This cover closes off two meter terminals on a current transformer, lets an inspector see them, keeps a 12 mm finger out and must be self-extinguishing to V0. With the plinth's top and centre as datums, it sits on a plinth 59.5 x 30.5 mm round a deck 27.4 mm deep whose label lies at 3.7 mm; the terminals are 21.1 mm to either side with screw heads reaching 8 mm, and an M3 x 8 screw, with a head 5.5 mm high cross-drilled for 1 mm sealing wire, must reach a nut whose underside is 1.25 mm below the plinth's top. Wires up to 4.2 mm across, or lugs, leave at front or rear as each installer chooses, and 30,000 covers are made a year.

The short screw sets the middle of the cover. Its seat can be at most 8 - 1.25 = 6.75 mm up, so I sink a valley to 6.2 between two hoods 12.8 high. The screw's head then stays below the hoods. A boss under the seat reaches down to the label at 3.7, so tightening does not bend the roof.

Clear PC V0 is injection moulded, polished, with 1.3 mm walls. Inside it is 27.9 deep at the rim, 0.25 clear of the deck on each side.

Each terminal has a knock-out at front, 5.6 x 6.3, and at rear, 11.5 x 8.5. Even the larger one, for lugs, stops a 12 mm finger, and the cover fits either way round. Each hangs on three bridges that twist off, 0.6 wide and 0.6 thick at the sides, up to 0.74 thick at the top where the wall leans in, so unused openings stay shut. Webs close the valley's ends, and the front one has a 2.2 mm hole for the sealing wire. The side openings need two slides in the tool.

The part in build123d (millimetres):

```python
"""Cover."""

from math import radians, tan
from build123d import *

EDGE_R = 0.6
DRAFT = 1
PLAY = 0.1
SLOPE = tan(radians(DRAFT))
PLINTH_W, PLINTH_D, PLINTH_TOP = 59.5, 30.5, 105.2
DECK_W = 27.5
DECK_TOP = 108.4
STRIP_T = 0.5
M3_CLEAR = 3.4
TERMINAL_X = 21.1
COVER_TOP, COVER_WALL, COVER_R = 118, 1.3, 3
VALLEY_W, VALLEY_Z, VALLEY_ANGLE, WEB_TOP = 20, 111.4, 15, 114.9
FRONT_KNOCKOUT = (5.6, 6.3, 2.7)  # for a wire to 4 mm2 that is bent to an eye
REAR_KNOCKOUT = (11.5, 8.5, 2.7)  # for a lug, or a straight wire on either side of the screw
KNOCKOUT_GAP, BRIDGE, BRIDGE_Z = 1.4, 0.6, 0.9
WEB_HOLE, WEB_HOLE_Z, COVER_BOSS_D = 2.2, 112.8, 6
UP = (Align.CENTER, Align.MIN)
STANDING = (Align.CENTER, Align.CENTER, Align.MIN)
HANGING = (Align.CENTER, Align.CENTER, Align.MAX)
KNOCKOUTS = {-1: FRONT_KNOCKOUT, 1: REAR_KNOCKOUT}


def cover_form(inset):
    """The two hoods and the valley between them, solid, with the rim at z = 0."""
    height, valley = COVER_TOP - PLINTH_TOP - inset, VALLEY_Z - PLINTH_TOP - inset
    floor = VALLEY_W / 2 + inset * tan(radians(45 - VALLEY_ANGLE / 2))
    mouth = floor + (height - valley) * tan(radians(VALLEY_ANGLE))
    with BuildPart() as form:
        with BuildSketch():
            Rectangle(PLINTH_W - 2 * inset, PLINTH_D - 2 * inset)
        extrude(amount=height, taper=DRAFT)
        with BuildSketch(Plane.XZ):
            Polygon((-floor, valley), (floor, valley), (mouth, height), (-mouth, height), align=None)
        extrude(amount=PLINTH_D, both=True, mode=Mode.SUBTRACT)
        fillet(form.edges().filter_by(Axis.Y).group_by(Axis.Z)[-1], COVER_R - inset)
        ends = form.faces().sort_by(Axis.Y)
        fillet((ends[0].edges() + ends[-1].edges()).filter_by_position(Axis.Z, PLAY, height), EDGE_R)
    return form.part


def cover_outside():
    with BuildPart() as outside:
        # Webs close the valley at both ends
        with BuildSketch():
            Rectangle(DECK_W, PLINTH_D)
        extrude(amount=WEB_TOP - PLINTH_TOP, taper=DRAFT)
        with BuildSketch(Plane.XY.offset(WEB_TOP - PLINTH_TOP)):
            Rectangle(PLINTH_W, PLINTH_D - 2 * (COVER_WALL + SLOPE * (WEB_TOP - PLINTH_TOP)))
        extrude(amount=VALLEY_Z - WEB_TOP, taper=DRAFT, mode=Mode.SUBTRACT)
        add(cover_form(0))
    return outside.part


def knockout_outline(side, inset=0):
    """Both knock-outs of one long wall, with the rim at y = 0."""
    w, h, r = KNOCKOUTS[side]
    with BuildSketch() as outline, GridLocations(2 * TERMINAL_X, 0, 2, 1):
        RectangleRounded(w - 2 * inset, 2 * (h - inset), r - inset)
    return outline.sketch


with BuildPart() as cover:
    add(cover_outside())
    add(cover_form(COVER_WALL), mode=Mode.SUBTRACT)
    with Locations((0, 0, VALLEY_Z - PLINTH_TOP)):
        Cylinder(COVER_BOSS_D / 2, VALLEY_Z - DECK_TOP - STRIP_T, align=HANGING)
        Hole(M3_CLEAR / 2)
    # A slot parts each knock-out from the wall, but for three thin bridges that twist off
    for side, (w, h, _) in KNOCKOUTS.items():
        wall = Plane.XZ.offset(-side * PLINTH_D / 2)
        with BuildSketch(wall) as slot:
            add(knockout_outline(side))
            add(knockout_outline(side, KNOCKOUT_GAP), mode=Mode.SUBTRACT)
        extrude(amount=side * (COVER_WALL - BRIDGE), mode=Mode.SUBTRACT)
        with BuildSketch(wall):
            add(slot.sketch_local)
            with Locations((0, BRIDGE_Z)), GridLocations(2 * TERMINAL_X, 0, 2, 1):
                Rectangle(w, BRIDGE, mode=Mode.SUBTRACT)
                Rectangle(BRIDGE, h, align=UP, mode=Mode.SUBTRACT)
        extrude(amount=side * 2 * COVER_WALL, mode=Mode.SUBTRACT)
    with Locations(Location((0, 0, WEB_HOLE_Z - PLINTH_TOP), (90, 0, 0))):
        Cylinder(WEB_HOLE / 2, PLINTH_D, align=STANDING, mode=Mode.SUBTRACT)  # for the sealing wire

result = cover.part
```
